Behind the robot's rear skin panel, one piece has to hold everything that faces the charging dock.

Heights are from the floor, radii from the robot's upright axis. The ABS panel runs from radius 198.5 to 202.5 and has these openings:
- two of 89.4 x 19.4 mm at heights 135 and 160, for the charging strips. These are 1 mm brass, 82 x 12 mm, bowed to an outer radius of 206.5. Their end legs reach inward to 179 mm behind the axis, with M3 screw holes at 184;
- 37 mm square at 218, for a 3 mm dark pane whose outer face lies 202 mm behind the axis;
- 10 x 8 mm at 191.5, for a snap-in switch that needs free space behind the panel.

A docking sensor, 30 mm square, looks through the pane. Its flange lies at 188 mm, with two tapping screws 42 mm apart.

The robot may drive into the dock with 120 N, shared by the strips. Fog reaches the outside. 300 a year; a small mould is allowed.

A single ABS moulding keeps strips, pane and sensor in line with each other, and it bonds well to an ABS panel.

Its base is a 2.5 mm plate curved to radius 198.4, so it lies against the panel's inside. It is 104 mm wide behind the strips and 52 mm wide above, behind switch, pane and sensor. Two frames, 89 x 19 mm, pass through the panel to radius 205.5. The brass therefore stands clear of the skin and meets the dock first. The frames are hollow behind, to keep the walls even.

Slots let the strips' legs through, and tabs inside take their screws. The 3.2 mm holes in the tabs lie across the mould's draw, so they are drilled afterwards. Two bosses with 2.3 mm pilots hold the sensor, a flat seat carries the pane, and a cut-out clears the switch.

Docking pushes the plate off the panel. Round the strips about 2,700 mm² is bonded, so 120 N makes only 0.04 MPa.

CAD program (CadQuery, mm):

```python
"""Contact carrier. Bonded behind the rear panel. Its two frames stand through the panel and hold the charging strips; its top holds the window and the docking sensor."""

import math
import cadquery as cq

BASE_R = 202.5
SKIRT_T = 4
SKIRT_IN = BASE_R - SKIRT_T
WINDOW = 37
WINDOW_Z = 218
WINDOW_SEAT = 199
WINDOW_CORNER = 2
SWITCH_W = 10
SWITCH_H = 8
SWITCH_Z = 191.5
STRIP_W, STRIP_H, STRIP_T, STRIP_Z = 82, 12, 1, (135, 160)
STRIP_END = -179
STRIP_SCREW_Y = -184
BOSS_W, BOSS_H, BOSS_R, BOSS_CORNER = 89, 19, 205.5, 2  # the raised frame round each strip
CARRIER_R, CARRIER_T, CARRIER_W, CARRIER_Z, TAB_T = SKIRT_IN - 0.1, 2.5, 104, (118, 178, 239), 3
SENSOR_Y = -188
SENSOR_PITCH = 42
MOULD_DRAFT = 1
PILOT = 2.3  # for the 2.9 tapping screws
BOARD_HOLE = 3.2

SIDES = (-1, 1)


def facing(radius, z, off=0):
    """The plane that looks outward, with its y up."""
    return cq.Workplane("XZ", origin=(off, -radius, z))


def rounded(width, height, corner):
    return cq.Sketch().rect(width, height).vertices().fillet(corner)


def ring_of(r0, r1, z0, z1):
    return cq.Workplane("XY", origin=(0, 0, z0)).circle(r1).circle(r0).extrude(z1 - z0)


def cylinder(radius):
    return cq.Workplane("XY").circle(radius).extrude(CARRIER_Z[2])


def frame_hollow(z, wall):
    """The room behind the frame of the strip at this height."""
    return (
        facing(CARRIER_R - 12, z)
        .rect(BOSS_W - 2 * wall + 0.4, BOSS_H - 2 * wall + 0.4)
        .extrude(25, taper=MOULD_DRAFT)
        .intersect(cylinder(BOSS_R - wall))
    )


def leg_slots(z):
    return (
        facing(CARRIER_R - CARRIER_T, z)
        .rarray(STRIP_W - 1.7, 1, 2, 1)
        .rect(2.3, STRIP_H + 0.4)
        .extrude(10)
        .cut(cylinder(BOSS_R - CARRIER_T - 0.1))
    )


def sensor_window():
    depth = 8
    back = WINDOW - 6 + 2 * depth * math.tan(math.radians(MOULD_DRAFT))
    return facing(WINDOW_SEAT - depth, WINDOW_Z).rect(back, back).extrude(depth, taper=MOULD_DRAFT)


def strip_tab(x, z):
    length = 23
    width, height = TAB_T - 0.5, BOSS_H - 4
    growth = 2 * length * math.tan(math.radians(0.6))
    return (
        facing(-STRIP_END, z, x)
        .rect(width, height)
        .workplane(offset=length)
        .rect(width + growth, height + growth)
        .loft()
        .intersect(cylinder(BOSS_R - CARRIER_T + 0.1))
    )


def sensor_post(x):
    length = 8
    return (
        facing(-SENSOR_Y, WINDOW_Z, x)
        .circle(3)
        .workplane(offset=length)
        .circle(3 + length * math.tan(math.radians(MOULD_DRAFT)))
        .loft()
    )


def carrier_moulding():
    inside, (low, waist, high), leg = CARRIER_R - CARRIER_T, CARRIER_Z, STRIP_W / 2 - STRIP_T
    carrier = (
        facing(inside - 20, (low + waist) / 2)
        .placeSketch(rounded(CARRIER_W, waist - low, 4))
        .extrude(30)
        .union(
            facing(inside - 20, (low + high) / 2)
            .placeSketch(rounded(SENSOR_PITCH + 10, high - low, 4))
            .extrude(30)
        )
        .intersect(ring_of(inside, CARRIER_R, low, high))
    )

    raised = facing(WINDOW_SEAT, WINDOW_Z).placeSketch(rounded(WINDOW - 1, WINDOW - 1, WINDOW_CORNER)).extrude(-4)
    for z in STRIP_Z:
        raised = raised.union(
            facing(inside - 6, z)
            .placeSketch(rounded(BOSS_W + 0.3, BOSS_H + 0.3, BOSS_CORNER + 0.2))
            .extrude(20, taper=MOULD_DRAFT)
        )
    carrier = carrier.union(raised.intersect(ring_of(inside + 1, BOSS_R, low, high)))

    for z in STRIP_Z:
        carrier = carrier.cut(frame_hollow(z, CARRIER_T))
        for side in SIDES:  # the strips' legs are bolted to these
            carrier = carrier.union(strip_tab(side * (leg - TAB_T / 2), z))
        carrier = carrier.cut(leg_slots(z))

    for side in SIDES:
        x = side * SENSOR_PITCH / 2
        carrier = carrier.union(sensor_post(x))
        carrier = carrier.cut(facing(-SENSOR_Y, WINDOW_Z, x).circle(PILOT / 2).extrude(8.1))

    carrier = carrier.cut(sensor_window())
    return carrier.cut(facing(inside - 1, SWITCH_Z).rect(SWITCH_W + 5, SWITCH_H + 4).extrude(2 * CARRIER_T))


screw_holes = (
    cq.Workplane("YZ")
    .pushPoints([(STRIP_SCREW_Y, z) for z in STRIP_Z])
    .circle(BOARD_HOLE / 2)
    .extrude(STRIP_W / 2, both=True)
)

result = carrier_moulding().cut(screw_holes)
```
